A 29 kg servo motor hangs from this end piece, which centres in a 130 mm socket, takes four M10 screws on a 165 mm circle, tightened from behind, and matches a 146 mm square machine face. Measured rearward from that face, a coupling hub turns at 0, a 52 mm shaft seal 7 mm wide comes next, a 35 x 62 x 14 bearing sits at 12 to 26 mm, behind a circlip on the shaft at 10.5 to 12 mm that is fitted from the front, and winding fills radii 40 to 65 mm from 30 mm back; at 50 mm the stator offers a 138 mm register 3 mm deep, a 3.2 mm hole for a 3 mm dowel at (-34.5, 69) from the axis, seen from behind with y upward, and M6 bolts at (40, 63) and its quarter turns, their tips at 36 mm. The bearing brings 1.2 kN radially and 400 N rearward, the stator 136 N m, in splashing oil and water; 3,000 are needed a year.

The piece must join a flange, a bearing seat and a winding room, all concentric. Die-cast A380 gives that shape at 3,000 a year, and the fits, joint faces, holes and threads are machined.

The flange is 15 mm thick. Behind it, 25 mm corner channels leave about 2 mm round a 16 mm M10 screw head. The 12 mm holes have only a 0.2 mm chamfer on that side: 1 mm would open them to 14 mm and leave a bare head 47 mm², and 15 kN presses that with 320 MPa, twice the yield of A380. Even with 0.2 mm a bare head presses with 187 MPa, so each screw gets an 18 mm washer, which brings this to 112 MPa and still clears the channel by 1 mm, and is tightened to no more than 30 N m. A 5.5 mm web with eight ribs carries the bearing hub and stays clear of the winding.

The bearing bore is 62.02 mm. Its shoulder lies at 12 mm, and a 65 mm groove behind the bearing takes a circlip for the 400 N rearward. The seal's stop is at 9.3 mm, so the seal begins 2.3 mm behind the face, clear of the hub.

A 137.96 mm spigot in four arcs centres the stator. The M6 threads run from 33 to 47 mm between cored wells, so the bolts engage 11 mm.

CAD program (CadQuery, mm):

```python
"""Front bracket."""

import math
import cadquery as cq

BODY = 146
FLAT = 96  # between two corner channels
CHANNEL_R = 11
EDGE_R = 1.2
STACK_X = 50
EAR = (40, 63)  # the bolt holes beside the channels
DOWEL_AT = (-34.5, 69)
DOWEL_D = 3
DOWEL_L = 10
PRESS = 0.02
STOCK = 0.5  # on machined faces
LEAD_IN = 0.5
CAST_R = 1.5
ROOM_D, BAY_W, BAY_SPAN, BAY_R = 134, 64, 138.4, 5  # round room with a bay behind each flat
REGISTER_D, SPIGOT_L, SPIGOT_PLAY = 138, 2.5, 0.04  # centres the bracket on the stator
HOLE_DRAFT = 2.5
FLANGE_T, FLANGE_R, FLANGE_EDGE_R = 15, 14, 1.5
PARTING_X = FLANGE_T - FLANGE_EDGE_R
PILOT_D, PILOT_H, PILOT_BORE = 130, 3.5, 118
MOUNT_PCD, MOUNT_D, MOUNT_CHAMFER = 165, 12, 0.2  # only breaks the edge, to leave a seat for the screws' 18 mm washers
FLANGE_DRAFT, FRONT_DRAFT, FRONT_ROOM_DRAFT = 1.3, 0.85, 1.5
RECESS_X, FRONT_FLOOR_X = 2, 7.5  # a hub on the shaft's shoulder runs clear of the recess
FRONT_HUB_D, HUB_X = 74, 32
FRONT_RIB_T, FRONT_RIB_X = 4.6, 21
SEAL_STOP_X = 9.3
SEAL_OD = 52
SEAL_STOP_D, RELIEF_D, RELIEF_X = 48, 56, 11  # the shaft's circlip goes in through the stop
TIE_D = 6
TIE_THREAD_FROM, TIE_THREAD_TO = 33, 47  # between two cored wells
EAR_CORE_D, EAR_CORE_X = 9, 14
POCKET, POCKET_DEPTH = [(33.5, 69), (33.5, 60), (47.5, 50.5), (52, 69)], 10.5  # cores out the flange beside each mounting hole
FACE_GROOVE_IN, FACE_GROOVE_OUT, FACE_GROOVE_X = 29.5, 36, 4.5  # cores out the hub's root
FRONT_BEARING, FRONT_BEARING_X = (35, 62, 14, 7.9), 12  # 6007, fixed
BORE_PLAY = 0.02  # G6
FRONT_SHOULDER_X = FRONT_BEARING_X + FRONT_BEARING[2]
BORE_CLIP_GROOVE_D = 65
BORE_CLIP_GROOVE_W = 2.15
BORE_CLIP_GROOVE_X = FRONT_SHOULDER_X - 0.1
TAP_DRILL = {3: 2.5, 4: 3.3, 5: 4.2, 6: 5, 10: 8.5}


def polar(radius, angle):
    return (radius * math.cos(math.radians(angle)), radius * math.sin(math.radians(angle)))


def pinwheel(x, y):
    """A point, and the same a quarter turn further each time."""
    return [(x, y), (-y, x), (-x, -y), (y, -x)]


TIE_EARS = pinwheel(*EAR)
SCREW_EARS = pinwheel(-EAR[0], EAR[1])
MOUNT_HOLES = pinwheel(*polar(MOUNT_PCD / 2, 45))


def level(z):
    return cq.Workplane("XY", origin=(0, 0, z))


def circles(places, diameter, z=0):
    return level(z).pushPoints(places).circle(diameter / 2)


def revolved(points):
    """Corners as (radius, z) or (radius, z, fillet), revolved about z."""
    section = cq.Sketch().polygon([p[:2] for p in points + points[:1]])
    for r, z, radius in (p for p in points if len(p) == 3):
        section = section.reset().vertices(cq.selectors.NearestToPointSelector((r, z, 0))).fillet(radius)
    return cq.Workplane("XZ").placeSketch(section.reset()).revolve(360, (0, 0, 0), (0, 1, 0))


def body_outline():
    """The square with a channel in each corner."""
    return (
        cq.Sketch()
        .rect(BODY, BODY)
        .rarray(FLAT + BODY, FLAT + BODY, 2, 2)
        .rect(BODY, BODY, mode="s")
        .reset()
        .vertices("not (>X or <X or >Y or <Y)")
        .fillet(CHANNEL_R)
        .reset()
        .vertices(">X or <X or >Y or <Y")
        .fillet(EDGE_R)
        .reset()
    )


def room_outline(z, inset=0):
    """The casting's room: the bays keep the wall even behind the flats."""
    reach, side = BAY_SPAN / 2 - inset, BAY_W / 2 - inset
    corner_x, corner_y = BAY_SPAN / 2 - BAY_R, BAY_W / 2 - BAY_R
    # Centre of the 2 mm fillet between a bay and the round wall
    y = BAY_W / 2 + 2
    x = math.sqrt((ROOM_D / 2 + 2) ** 2 - y**2)
    s = (ROOM_D / 2 - inset) / (ROOM_D / 2 + 2)
    quarter = [
        (reach, corner_y), (corner_x, side), (x, side), (x * s, y * s),
        (y * s, x * s), (side, x), (side, corner_x), (corner_y, reach),
    ]
    outline = level(z).moveTo(reach, -corner_y)
    for p in zip(*(pinwheel(*q) for q in quarter)):
        outline = (
            outline.lineTo(*p[0])
            .tangentArcPoint(p[1], relative=False)
            .lineTo(*p[2])
            .tangentArcPoint(p[3], relative=False)
            .tangentArcPoint(p[4], relative=False)
            .tangentArcPoint(p[5], relative=False)
            .lineTo(*p[6])
            .tangentArcPoint(p[7], relative=False)
        )
    return outline.close().val()


def room(top, floor):
    """Narrows from its mouth to its floor."""
    inset = (top - floor) * math.tan(math.radians(FRONT_ROOM_DRAFT))
    return cq.Workplane(obj=cq.Solid.makeLoft([room_outline(top), room_outline(floor, inset)], True))


def spigot_arcs():
    """Four arcs between the bays, with stock."""
    return (
        cq.Sketch()
        .circle(REGISTER_D / 2 + STOCK)
        .rect(BAY_W + 3, BODY, mode="s")
        .rect(BODY, BAY_W + 3, mode="s")
    )


def flange_pockets():
    mouth = cq.Sketch().polygon(POCKET + POCKET[:1]).vertices().fillet(2).reset()
    pockets = level(-STOCK).placeSketch(mouth).extrude(POCKET_DEPTH + STOCK, taper=3)
    pockets = pockets.union(pockets.mirror("YZ"))
    pockets = pockets.union(pockets.rotate((0, 0, 0), (0, 0, 1), 90))
    return pockets.union(pockets.rotate((0, 0, 0), (0, 0, 1), 180))


def flange_plate():
    """Widest where the die parts, with both edges rounded."""
    outline = cq.Sketch().rect(BODY, BODY).vertices().fillet(FLANGE_R).reset()
    lower = level(PARTING_X).placeSketch(outline).extrude(-PARTING_X - STOCK, taper=FLANGE_DRAFT)
    upper = level(PARTING_X).placeSketch(outline).extrude(FLANGE_EDGE_R, taper=8)
    return lower.union(upper).faces("<Z or >Z").edges().fillet(FLANGE_EDGE_R)


def front_casting():
    floor, hub_face, top = FRONT_FLOOR_X, HUB_X + STOCK, STACK_X + SPIGOT_L
    bore = FRONT_BEARING[1] / 2 - STOCK
    rib_end = REGISTER_D / 2 + 1

    def is_root(edge):
        """Lies on the floor, or rises from it in a corner of a rib."""
        heights = [v.Z for v in edge.Vertices()]
        return any(abs(z - floor) < 0.001 for z in heights) and max(heights) < FRONT_RIB_X + 0.1

    ribs = (
        level(floor)
        .polarArray((bore + rib_end) / 2, 0, 360, 8)
        .rect(rib_end - bore, FRONT_RIB_T)
        .extrude(FRONT_RIB_X - floor, taper=HOLE_DRAFT)
    )
    casting = (
        flange_plate()
        .union(level(PARTING_X).placeSketch(body_outline()).extrude(STACK_X + STOCK - PARTING_X, taper=FRONT_DRAFT))
        .union(level(STACK_X).placeSketch(spigot_arcs()).extrude(SPIGOT_L))
        .cut(room(top, floor))
        .union(circles([(0, 0)], FRONT_HUB_D, floor).extrude(hub_face - floor, taper=FRONT_ROOM_DRAFT))
        .union(ribs)
    )
    casting = casting.edges().filter(is_root).fillet(CAST_R)
    # Pilot, and the recess inside it
    casting = casting.union(circles([(0, 0)], PILOT_D + 2 * STOCK + 0.4).extrude(-PILOT_H, taper=3))
    casting = casting.cut(revolved([
        (0, -PILOT_H), (PILOT_BORE / 2 + 1, -PILOT_H), (PILOT_BORE / 2, RECESS_X, CAST_R), (FACE_GROOVE_OUT, RECESS_X), (FACE_GROOVE_OUT - 1, FACE_GROOVE_X, CAST_R),
        (FACE_GROOVE_IN + 1, FACE_GROOVE_X, CAST_R), (FACE_GROOVE_IN, RECESS_X), (0, RECESS_X),
    ]))
    # Cored bores, pockets and holes
    seal, stop, shoulder = SEAL_OD / 2 - STOCK, SEAL_STOP_D / 2 - STOCK, FRONT_BEARING_X + STOCK
    casting = casting.cut(revolved([
        (0, RECESS_X), (seal, RECESS_X), (seal - 0.5, SEAL_STOP_X - STOCK, 0.8), (stop, SEAL_STOP_X - STOCK), (stop - 0.3, shoulder), (bore - 0.75, shoulder, 0.8),
        (bore, hub_face), (0, hub_face),
    ]))
    return (
        casting.cut(flange_pockets())
        .cut(circles(MOUNT_HOLES, MOUNT_D - STOCK, -STOCK).extrude(FLANGE_T + STOCK, taper=HOLE_DRAFT))
        .cut(circles(SCREW_EARS, EAR_CORE_D, STACK_X + STOCK).extrude(EAR_CORE_X - STACK_X - STOCK, taper=1.6))
        .cut(circles(TIE_EARS, EAR_CORE_D - 0.6, POCKET_DEPTH).extrude(TIE_THREAD_FROM - POCKET_DEPTH, taper=2.1))
        .cut(circles(TIE_EARS, EAR_CORE_D - 1, STACK_X + STOCK).extrude(TIE_THREAD_TO - STACK_X - STOCK, taper=6))
        .cut(circles(TIE_EARS, TAP_DRILL[TIE_D] - 0.2, TIE_THREAD_TO).extrude(TIE_THREAD_FROM - TIE_THREAD_TO, taper=2.6))
    )


bore, seal, pilot, spigot = (FRONT_BEARING[1] + BORE_PLAY) / 2, SEAL_OD / 2, PILOT_D / 2, (REGISTER_D - SPIGOT_PLAY) / 2
top, c = STACK_X + SPIGOT_L, LEAD_IN
bracket = front_casting()
# Flange face and pilot; joint face and spigot
bracket = bracket.cut(revolved([(pilot - c, -PILOT_H), (pilot, c - PILOT_H), (pilot, 0), (BODY, 0), (BODY, -PILOT_H)]))
bracket = bracket.cut(revolved([(spigot - c, top), (spigot, top - c), (spigot, STACK_X), (BODY, STACK_X), (BODY, top)]))
# Seal bore with its stop, relief for the inner ring, bearing bore with the circlip's groove, and hub face
bracket = bracket.cut(revolved([
    (0, RECESS_X), (seal + c, RECESS_X), (seal, RECESS_X + 1), (seal, SEAL_STOP_X), (SEAL_STOP_D / 2, SEAL_STOP_X),
    (SEAL_STOP_D / 2, RELIEF_X), (RELIEF_D / 2, RELIEF_X), (RELIEF_D / 2, FRONT_BEARING_X), (bore, FRONT_BEARING_X),
    (bore, HUB_X - c), (bore + c, HUB_X), (FRONT_HUB_D / 2, HUB_X), (FRONT_HUB_D / 2, HUB_X + 1), (0, HUB_X + 1),
]))
bracket = bracket.cut(circles([(0, 0)], BORE_CLIP_GROOVE_D, BORE_CLIP_GROOVE_X).extrude(BORE_CLIP_GROOVE_W))
bracket = bracket.cut(circles(MOUNT_HOLES, MOUNT_D).extrude(FLANGE_T))
bracket = bracket.cut(circles(MOUNT_HOLES, MOUNT_D + 2 * MOUNT_CHAMFER, FLANGE_T).extrude(-MOUNT_CHAMFER, taper=45))
# Tie bolts and dowel
bracket = bracket.cut(circles(TIE_EARS, TIE_D, TIE_THREAD_FROM).extrude(TIE_THREAD_TO - TIE_THREAD_FROM))
bracket = bracket.cut(circles([DOWEL_AT], DOWEL_D - PRESS, STACK_X).extrude(-DOWEL_L))

result = bracket
```
